The shaft turns at up to 2,000 rpm and drives a set of ring-grooved rollers that push and pull an actuator's rod with 150 N, at 23 mN·m. From its front end, the rollers need thread from 1.0 to 13.9 mm: 2 mm pitch diameter, 0.7 pitch, 90° flanks. They sit inside a rod with a 3 mm bore, whose rear end, a hexagon 4.05 across flats, comes back to 18.2. Two 3 × 8 × 3 angular contact bearings with a 0.7 shim between them start at 18.4. Behind them, at 25.1, follows a gear 2.0 thick, with a 2.03 bore and one flat 0.815 from its centre, then an M1.6 nut. The shop makes 1,000 a year and has no thread grinder.

Rolling contact calls for a hard surface, and a shaft this thin for a tough core, so it is 16MnCr5, case-hardened. The journal is ground; the thread, cut before hardening, is lapped after it for want of a thread grinder. Its groove has 0.01 of play on each flank.

The thread is 14.7 long and 2.2 over its crests. At the 1.70 run-out, 150 N gives 66 MPa. Even with its front end free, the screw would buckle only near 800 N.

A 3.8 flange takes the push on the front bearing and still enters the rod's hexagon. The 3 mm journal ends 0.4 short of the rear bearing's face, so the nut, through the gear, clamps the bearing rings and not the shaft's step. The gear sits on a 2 mm seat with a flat 0.2 deep, followed by 2.6 of M1.6 thread.

CAD program (CadQuery, mm):

```python
"""Screw shaft. Its origin is the front end, and it runs back along -Z; the groove's middle crosses +X at z = 0.
The places named _Y, and JOURNAL_END, are measured from the actuator's front face, 9.7 ahead of that origin.
"""

import cadquery as cq

FRONT_L, MAIN_L = 3, 25
CASE_Y = FRONT_L + MAIN_L
PITCH, ADDENDUM, DEDENDUM = 0.7, 0.1, 0.14  # 90 degree flanks
FLANK_PLAY = 0.01  # on each flank of the screw's groove; its helix takes up 0.003 of that
SCREW_R = 1
ROOT_FLAT = PITCH / 2 - 2 * DEDENDUM
SHAFT_Y, THREAD_L, RUN_OUT = 9.7, 14.7, 1.3
JOURNAL_D = 3
GEAR_SEAT_D = 2
SHAFT_FLANGE_D = 3.8
SHAFT_FLANGE = 0.6
LOCK_D = 1.6
LOCK_L = 2.6
BEARING_W = 3
SHOULDER = 0.7
SEAT_LEAD_IN = 0.2
BEARING_Y = CASE_Y + 0.1
SHOULDER_Y = BEARING_Y + BEARING_W
FLOOR_Y = SHOULDER_Y + SHOULDER + BEARING_W  # rear face of the rear bearing, where the gear begins
JOURNAL_END = FLOOR_Y - 0.4  # short of the rear bearing's face, so that the lock nut clamps the narrowest rings that ISO 492 allows
FACE_W = 1.8
HUB_L = 0.2
FLAT = 0.8
GEAR_L = HUB_L + FACE_W
LOCK_Y = FLOOR_Y + GEAR_L
SHAFT_L = LOCK_Y + 1.5 - SHAFT_Y


def turned(points):
    """The solid of a half section of (radius, z) points."""
    return cq.Workplane("XZ").polyline(points).close().revolve(360, (0, 0), (0, 1))


def stepped(steps):
    """A round piece of (diameter, length) steps, from z = 0 rearward."""
    points, z = [(0, 0)], 0
    for diameter, length in steps:
        points += [(diameter / 2, z), (diameter / 2, z - length)]
        z -= length
    return turned(points + [(0, z)])


def shaft_flat(z, length):
    """What is milled off a 2 mm shaft, from z rearward, to drive a gear."""
    return (
        cq.Workplane("XY")
        .box(1, GEAR_SEAT_D, length, centered=(False, True, False))
        .translate((FLAT, 0, z - length))
    )


crest, root = SCREW_R + ADDENDUM, SCREW_R - DEDENDUM
neck, seat = BEARING_Y - SHAFT_FLANGE - SHAFT_Y - THREAD_L - RUN_OUT, SHAFT_Y + SHAFT_L - LOCK_L - JOURNAL_END

turns = int(THREAD_L / PITCH) + 3
groove_start = -(turns - 1) * PITCH
helix = cq.Wire.assembleEdges([
    cq.Wire.makeHelix(PITCH, PITCH, SCREW_R, center=cq.Vector(0, 0, groove_start + k * PITCH)).Edges()[0]
    for k in range(turns)
])
narrow, wide, over = ROOT_FLAT / 2 + FLANK_PLAY, PITCH / 4 + ADDENDUM + FLANK_PLAY, 0.02
groove = (
    cq.Workplane("XZ", origin=(0, 0, groove_start))
    .polyline([(root, -narrow), (crest + over, -wide - over), (crest + over, wide + over), (root, narrow)])
    .close()
    .sweep(helix, isFrenet=True, transition="transformed")
)

screw = (
    turned([(0, 0), (root - 0.05, 0), (crest, root - 0.05 - crest), (crest, -THREAD_L), (0, -THREAD_L)])
    .rotate((0, 0, 0), (0, 0, 1), 90)
    .cut(groove)
)

rear = stepped([
    (2 * root - 0.02, RUN_OUT),
    (2 * crest, neck),
    (SHAFT_FLANGE_D, SHAFT_FLANGE),
    (JOURNAL_D, JOURNAL_END - BEARING_Y),
    (GEAR_SEAT_D, seat),
    (LOCK_D, LOCK_L),
])
rear = (
    rear.edges("%CIRCLE")
    .filter(lambda edge: abs(edge.radius() - JOURNAL_D / 2) < 1e-6)
    .sort(lambda edge: edge.Center().z)[0]
    .chamfer(SEAT_LEAD_IN)
    .translate((0, 0, -THREAD_L))
    .cut(shaft_flat(SHAFT_Y - JOURNAL_END, seat))
)

result = screw.union(rear)
```
